In a strapping machine, the strap's returning end must lie above the supply strap without touching it until a hot blade slides in between. This part keeps the two apart.

Datum: z from the seat of the arm that carries it, y rearward from the strap's centre line, x from the joint's centre.
- Supply strap: up to 12 mm wide, in a space 13 mm wide, z 3.6 to 6.6.
- Strap's end: arrives above it, moving toward -x, and must stop at x = -6. A slide covers it at z 11.6.
- Clamps rise beyond x = ±12. A fixed wall stands at y 12 to 22, up to z 3.6.
- Arm seat: 48 mm wide, with M4 screws from below at x ±17, y 36.
- A start switch stands on the seat, 20 mm wide, y 30.5 to 41.5. Its 0.5 mm lever pivots at x -3, y 33.5, reaches y -5.9 at z 8.5 to 11, and swings 4° toward -x.
- Tight strap presses the part upward. The arm draws it out rearward, with the blade close behind.
- 1,000 a year.

Between the straps there is room only for a thin tongue. It is 2 mm thick, from z 7.2 to 9.2, which clears the supply strap's space by 0.6 mm and leaves 2.4 mm under the slide for the strap's end. It spans x -9 to 10, between the clamps, and reaches y -7, just past the strap's edge.

Behind the strap the part thickens to 4.1 mm, and this step guides the strap's rear edge. A 3 mm rib at the left stops the tip. The rib ends 0.3 mm under the slide, so when tight strap lifts the tongue, the slide supports it.

The switch lever runs in a groove cut 1 mm into the tongue, so the strap cannot slip beneath it. The foot starts at y 23, clear of the wall, and is notched round the switch.

It is milled from C45 flat bar, and only the tongue is induction-hardened, because that is where strap rubs. A 1 mm bevel leads the tip on.

Tight strap is drawn over the tongue's lower left edge, at x -9, while climbing from under the tongue to the slide, and a sharp edge would scrape it. This edge is therefore rounded to a 1 mm radius along the tongue's whole length. The rounding ends at y 11, past the strap's edge at y 6.5 and just before the part widens toward the foot.

The model, in FreeCAD:

```python
"""Separator. Its tongue parts the layers until the blade has followed it in. The rib beside the start lever's groove stops the strap's end,
and bears on the slide when the tight strap lifts it."""

import FreeCAD as App
import Part
from FreeCAD import Vector

SIDES = (-1, 1)
ANVIL = 110
STRAP_WAY = 13
LEAD_IN = 1
GUIDE_WALL = 22
ARM_DROP = 40
ARM_TOP = 138.8
ARM_NECK = 48
ARM_SEAT_Y = 36
ARM_SEAT_Z = ARM_TOP - 0.4
ARM_SCREWS = [(s * 17, ARM_SEAT_Y) for s in SIDES]
SEPARATOR_X, SEPARATOR_STEP, START_GROOVE, LEAD_IN_END = (-9, 10), GUIDE_WALL + 1, (-6, -2.5), 5.5
UNDERSIDE, GROOVE_FLOOR, TONGUE_TOP, SEPARATOR_H = (z + ARM_DROP - ARM_SEAT_Z for z in (105.6, 106.6, 107.6, ANVIL - 0.3))
BLADE_TIP = -7
EDGE_R, EDGE_END = 1, 11  # rounding of the edge that the tight strap is drawn over; ends before the flank widens


def separator_outline():
    (left, right), w, notch, end = SEPARATOR_X, ARM_NECK / 2, 11.5, ARM_SEAT_Y + 9
    foot = [(w, SEPARATOR_STEP), (w, end), (notch, end), (notch, ARM_SEAT_Y - 8)]
    return [(left, BLADE_TIP), (right, BLADE_TIP), (right, 13), *foot, *[(-x, y) for x, y in foot[::-1]], (left, 13)]


def tongue_room():
    """Takes the strap's end, and guides its rear edge."""
    left, wall = START_GROOVE[0], STRAP_WAY / 2 + 0.3
    return [(left, -15), (16, -15), (16, wall + 5), (4, wall), (left, wall)]


def prism(points, direction):
    return Part.Face(Part.makePolygon(points + points[:1])).extrude(direction)


separator = prism([Vector(x, y, 0) for x, y in separator_outline()], Vector(0, 0, SEPARATOR_H))
corners = [
    e
    for e in separator.Edges
    if abs(e.tangentAt(e.FirstParameter).z) > 0.9 and round(e.CenterOfMass.y, 3) in (13, ARM_SEAT_Y - 8)
]
separator = separator.makeFillet(2.6, corners)
separator = separator.cut(
    Part.makeBox(2 * ARM_NECK, ARM_NECK, UNDERSIDE, Vector(-ARM_NECK, SEPARATOR_STEP - ARM_NECK, 0))
)
separator = separator.cut(prism([Vector(x, y, TONGUE_TOP) for x, y in tongue_room()], Vector(0, 0, SEPARATOR_H)))
separator = separator.cut(
    Part.makeBox(
        START_GROOVE[1] - START_GROOVE[0], 2 * ARM_NECK, SEPARATOR_H, Vector(START_GROOVE[0], -ARM_NECK, GROOVE_FLOOR)
    )
)
lead_in = Vector(SEPARATOR_X[1], LEAD_IN_END, TONGUE_TOP)
separator = separator.cut(
    prism(
        [lead_in + Vector(x, 0, z) for x, z in [(0, -LEAD_IN), (LEAD_IN, 0), (-LEAD_IN, 0)]],
        Vector(0, 2 * BLADE_TIP, 0),
    )
)
separator = separator.cut(Part.makeCone(0, LEAD_IN, LEAD_IN, lead_in - Vector(0, 0, LEAD_IN)))
# Rounds the tongue's lower left edge
corner = Vector(SEPARATOR_X[0], EDGE_END, UNDERSIDE)
below, middle, beside = (
    corner + Vector(x, 0, z)
    for x, z in [(EDGE_R, 0), (EDGE_R * (1 - 0.5**0.5), EDGE_R * (1 - 0.5**0.5)), (0, EDGE_R)]
)
rounding = Part.Wire(
    [
        Part.Arc(below, middle, beside).toShape(),
        Part.LineSegment(beside, corner).toShape(),
        Part.LineSegment(corner, below).toShape(),
    ]
)
separator = separator.cut(Part.Face(rounding).extrude(Vector(0, 2 * BLADE_TIP - EDGE_END, 0)))
for x, y in ARM_SCREWS:
    separator = separator.cut(Part.makeCylinder(4 / 2, SEPARATOR_H, Vector(x, y, 0)))

result = separator.removeSplitter()
Part.show(result)
```
